- Closes the top of a sprue picker's main air cylinder, lets the air in and is the piston's upper stop.
- Datum: the tube's top end, with depths measured down into it.
- Tube: 32 mm outside; inner thread M27 × 1, 13 mm deep; smooth 25 mm bore from 18 mm down.
- The raised piston's flat top stands 29.5 mm down.
- Air fitting: G1/8 with a 6 mm stud, upright on the axis.
- In assembly the closed cylinder goes up through a 33 mm hole, and a 32.2 mm clamp is then slid down over its top.
- Pressure: up to 7 bar, dry air.
- Fitters take the cap off to change the piston's seals.
- 400 a year.

Everything here is round and on one axis, so the cap is turned from 6061-T6 bar, with plug, seal groove and thread in one chucking. That keeps the seal concentric with the thread.

The head is 31 mm across, smaller than the tube, so the clamp slides over it with the cap in place. Two 3 mm holes in the top, 24 mm apart, take a pin spanner.

The plug reaches 29.5 mm down, where its end face meets the piston. The O-ring groove starts 23.2 mm down, safely in the smooth bore and below the thread. The plug is 24.9 mm there and passes the M27 × 1 thread without touching it.

At 7 bar the air pushes with 0.7 × 491 mm² = 344 N, which is little for a thread of this size. The G1/8 port is 8 mm deep, and a 6 mm hole leads on to the piston.

The model, in CadQuery:

```python
"""Cylinder cap."""

import cadquery as cq

G18, G18_PITCH = 9.73, 0.907  # pipe thread G1/8
DRILL_POINT = 0.3  # of the diameter

ARM_STROKE = 470
CYL_BORE = 25
CROSS_Z = 375
CROSS_H = 50
CYL_L = 520
CYL_TOP_THREAD = 27
CYL_Z = CROSS_Z + CROSS_H
CYL_FLOOR = 19.5  # the cylinder's floor lies this far below the tube's lower shoulder, from which CYL_L is measured
PISTON_L = 30
PISTON_SPARE = 10  # travel beyond the rated stroke, so that the piston never lands on the cylinder's floor
PISTON_Z = CYL_Z - CYL_FLOOR + ARM_STROKE + PISTON_SPARE
CYL_CAP_D, CYL_CAP_H = 31, 10
CYL_CAP_PLUG = CYL_Z + CYL_L - PISTON_Z - PISTON_L
SEAL_ROOT, SEAL_GROOVE = 20.8, 3.3  # for O-rings 20 x 2.5
SPANNER_HOLES = [(0, y, CYL_CAP_H) for y in (-12, 12)]


def turned(section):
    """Revolves a half section of (diameter, height)."""
    points = [(d / 2, z) for d, z in section]
    return cq.Workplane("XZ").polyline(points).close().revolve(360, (0, 0, 0), (0, 1, 0))


def drilled(d, depth):
    """A blind hole with its drill point, downwards from the origin."""
    return turned([(0, 0), (d, 0), (d, -depth), (0, -depth - DRILL_POINT * d)])


def tapped(d, depth, pitch):
    """Threads are plain at their major diameter; a blind one is drilled three pitches deeper."""
    tap_drill = round((d - pitch) * 20) / 20
    thread = cq.Workplane("XY").circle(d / 2).extrude(-depth)
    return thread.union(drilled(tap_drill, depth + 3 * pitch))


def groove(root, start, end):
    return cq.Workplane("XY", origin=(0, 0, start)).circle(root / 2 + 10).circle(root / 2).extrude(end - start)


CAP_THREAD_L, CAP_SEAL_Z = 11, -CYL_CAP_PLUG + 3
CYL_CAP_OUTSIDE = [
    (CYL_BORE - 1.2, -CYL_CAP_PLUG),
    (CYL_BORE - 0.1, -CYL_CAP_PLUG + 1),
    (CYL_BORE - 0.1, -CAP_THREAD_L),
    (CYL_TOP_THREAD, -CAP_THREAD_L + 1),
    (CYL_TOP_THREAD, 0),
    (CYL_CAP_D, 0),
    (CYL_CAP_D, CYL_CAP_H - 1),
    (CYL_CAP_D - 2, CYL_CAP_H),
]
CYL_CAP_GROOVES = [(SEAL_ROOT, CAP_SEAL_Z, CAP_SEAL_Z + SEAL_GROOVE), (25.4, -2.5, 0)]

cap = turned([(0, -CYL_CAP_PLUG), *CYL_CAP_OUTSIDE, (0, CYL_CAP_H)])
for size in CYL_CAP_GROOVES:
    cap = cap.cut(groove(*size))

cap = cap.faces(">Z").workplane(origin=(0, 0, 0)).hole(6)
cap = cap.cut(tapped(G18, 8, G18_PITCH).translate((0, 0, CYL_CAP_H)))
for at in SPANNER_HOLES:
    cap = cap.cut(drilled(3, 4).translate(at))

result = cap
```
